- Closes the top of a drone's battery case, which slides straight up into a bay.
- Datum: x from the lower edge of the tray's rear face, which leans in 0.1 mm by the joint; y from the centre line, z up from the joint.
- Tray: 77.3 x 30.8 mm at the joint, corner radius 1.9. At x 3.3 and 74.2, y ±12.2, it has sockets 4 mm across and 1.6 deep, with pilot holes below for 1.7 x 6 mm screws (heads 3.2 x 1.4; the last 1.4 mm is a point).
- Bay: 77.7 x 31.2 mm at z 0, 77.5 x 31 at its roof, z 9.7. Corner radius 2.1 mm at z 0, 2 at the roof. The roof is closed but for the connector's opening.
- Cell: x 7.3 to 65.3, 27 mm wide, top at z 5.6. It warms in use, and on charge, which is done out of the bay. A 17 mm square foam pad, 4 mm thick, must press on it.
- Upright board: x 67.9 to 68.9, y ±14.1, top at z 8.45. Solder pins stick out 0.3 mm toward the cell.
- Connectors to reach from above: x 68.9 to 74.1, y -8.85 to 1.65, top z 9.5; and x 68.9 to 71.4, y 3.05 to 10.55, top z 9.1.
- 50,000 a year.

A thin box that guides itself into a bay and holds a board upright is an easy ABS moulding with 1 mm walls. Its top is at z 9.5, under the roof at 9.7. The sides lean in 0.6°, and a 0.5 mm chamfer round the top leads it into the bay.

Four screw wells end in spigots 3.9 mm across and 1.5 mm long. They locate the lid in the tray's sockets, so the screws only clamp. A 6 mm screw seated 1 mm above the joint reaches 3.4 mm into its pilot hole: 2 mm of full thread and a 1.4 mm point.

The lid's underside is 2.9 mm above the cell, so the 4 mm pad is squeezed by 1.1 mm and stops rattle. A wall hangs between cell and board to keep the pouch off the solder pins, and two slots take the board's upper corners. The connector windows have 0.1 mm clearance and a lead-in below. Ninety-six holes of 1.6 mm let warm air out while the case charges outside the craft. In the bay they open onto a gap of only 0.2 mm under the roof, so they do little in flight; the cell's temperature there has still to be measured.

The part in CadQuery (millimetres):

```python
"""Pack lid. The brief's x 0 is x -58 here, and its z 0, the joint, is z 27; y is the same."""

import math
import cadquery as cq

WALL = 1
BORE_DRAFT = 0.6
CLEAR_D = 1.9
SINK_D, WELL_D = 3.6, 5.7  # a head's counterbore, and the tube round it
BELLY = 17.5
PACK_X = (-58, 19.5)
PACK_HALF = 15.5
PACK_SEAM = 27
PACK_TOP = 36.5
PACK_SCREW_IN = 3.3
LID_SPIGOT = (3.9, 1.5)  # under each of the lid's wells, they locate it on the tray: across, long
CONTACT_AT = (13.5, -3.6)
CONTACT_HALF = (2.6, 5.25)
CHARGE_Y = 6.8
USB_W = 7.5
USB_H = 2.5
BOARD_T = 1
PACK_BOARD_FACE = CONTACT_AT[0] - CONTACT_HALF[0]
SLOT_Y = 11.4


def tan(degrees):
    return math.tan(math.radians(degrees))


def stepped(center, size, levels, r=0):
    """A solid through one rectangle at several (z, inset)."""
    sections = []
    for z, inset in levels:
        section = cq.Sketch().rect(size[0] - 2 * inset, size[1] - 2 * inset)
        if r:
            section = section.vertices().fillet(r - inset)
        sections.append(section.moved(cq.Location(cq.Vector(center[0], center[1], z))))
    return cq.Workplane("XY").placeSketch(*sections).loft(ruled=True)


def turned(profile, x, y):
    """A solid of revolution about an upright axis, from (radius, z)."""
    return cq.Workplane("XZ", origin=(x, y, 0)).polyline(profile).close().revolve(360, (0, 0, 0), (0, 1, 0))


def well(x, y, floor, mouth):
    """The tube that a screw's head sinks into, from the outside of its floor."""
    flare = (mouth - floor) * tan(BORE_DRAFT)
    return turned([(0, floor), (WELL_D / 2, floor), (WELL_D / 2 + flare, mouth), (0, mouth)], x, y)


def counterbore(x, y, floor, mouth):
    seat, flare = floor + WALL, (mouth - floor) * tan(BORE_DRAFT)
    return turned([(0, floor - 3), (CLEAR_D / 2, floor - 3), (CLEAR_D / 2, seat), (SINK_D / 2, seat), (SINK_D / 2 + flare, mouth), (0, mouth)], x, y)


def lid_spigot(x, y):
    d, length = LID_SPIGOT
    return turned([(0, PACK_SEAM + 0.1), (d / 2, PACK_SEAM + 0.1), (d / 2 - 0.03, PACK_SEAM - length + 0.4), (d / 2 - 0.25, PACK_SEAM - length), (0, PACK_SEAM - length)], x, y)


def lid_window(center, size):
    """Round a connector of this plan, with a lead-in from below."""
    under = PACK_TOP - WALL
    return stepped(center, size, [(under - 0.05, -0.5), (under + 0.45, -0.1), (PACK_TOP + 0.1, -0.1)])


lean, under, middle = (PACK_SEAM - BELLY) * tan(BORE_DRAFT), PACK_TOP - WALL, sum(PACK_X) / 2 - 2
pack_center, pack_size = (sum(PACK_X) / 2, 0), (PACK_X[1] - PACK_X[0], 2 * PACK_HALF)
pack_screws = [
    (x, y)
    for x in (PACK_X[0] + PACK_SCREW_IN, PACK_X[1] - PACK_SCREW_IN)
    for y in (PACK_HALF - PACK_SCREW_IN, PACK_SCREW_IN - PACK_HALF)
]

# the chamfer leads it into the bay
lid = stepped(pack_center, pack_size, [(PACK_SEAM, lean), (PACK_TOP - 0.5, 2 * lean), (PACK_TOP, 2 * lean + 0.5)], r=2)
inset = lean + WALL
lid = lid.cut(stepped(pack_center, pack_size, [(PACK_SEAM - 0.5, inset), (under, inset + (under - PACK_SEAM + 0.5) * tan(BORE_DRAFT))], r=2))
for x, y in pack_screws:
    lid = lid.union(well(x, y, PACK_SEAM, under + 0.2)).union(lid_spigot(x, y))

# A wall keeps the cell off the board's pins, and two slots take the board's upper corners
back, side, low = PACK_BOARD_FACE - BOARD_T, PACK_HALF - 0.9, PACK_TOP - 7.5
lid = lid.union(
    cq.Workplane("XZ")
    .polyline([(back - 1.65, under + 0.2), (back - 0.5, under + 0.2), (back - 0.58, low), (back - 1.1, low), (back - 1.58, low + 1)])
    .close()
    .extrude(side, both=True)
)
jaw = [(0.05, under + 0.2), (1.15, under + 0.2), (1.1, under - 2.5), (0.5, under - 2.5), (0.07, under - 1.7)]
for face, way in ((back, -1), (PACK_BOARD_FACE, 1)):
    for y in (side, -SLOT_Y):
        lid = lid.union(
            cq.Workplane("XZ", origin=(0, y, 0))
            .polyline([(face + way * reach, z) for reach, z in jaw])
            .close()
            .extrude(side - SLOT_Y)
        )

for x, y in pack_screws:
    lid = lid.cut(counterbore(x, y, PACK_SEAM, PACK_TOP + 1))

lid = lid.cut(lid_window(CONTACT_AT, (2 * CONTACT_HALF[0], 2 * CONTACT_HALF[1])))
lid = lid.cut(lid_window((PACK_BOARD_FACE + USB_H / 2, CHARGE_Y), (USB_H, USB_W)))
lid = lid.cut(
    cq.Workplane("XY", origin=(middle, 0, PACK_TOP - 0.08))
    .rect(18, 15)
    .extrude(1.08)
    .edges("|Z")
    .fillet(2.5)
)

for x, pitch, rows in ((middle - 19, 3.5, 7), (middle + 19, 3.5, 7), (middle, 21, 2)):
    lid = lid.cut(
        cq.Workplane("XY", origin=(x, 0, under - 0.5))
        .rarray(3.2, pitch, 6, rows)
        .circle(0.8)
        .extrude(2)
    )

result = lid
```
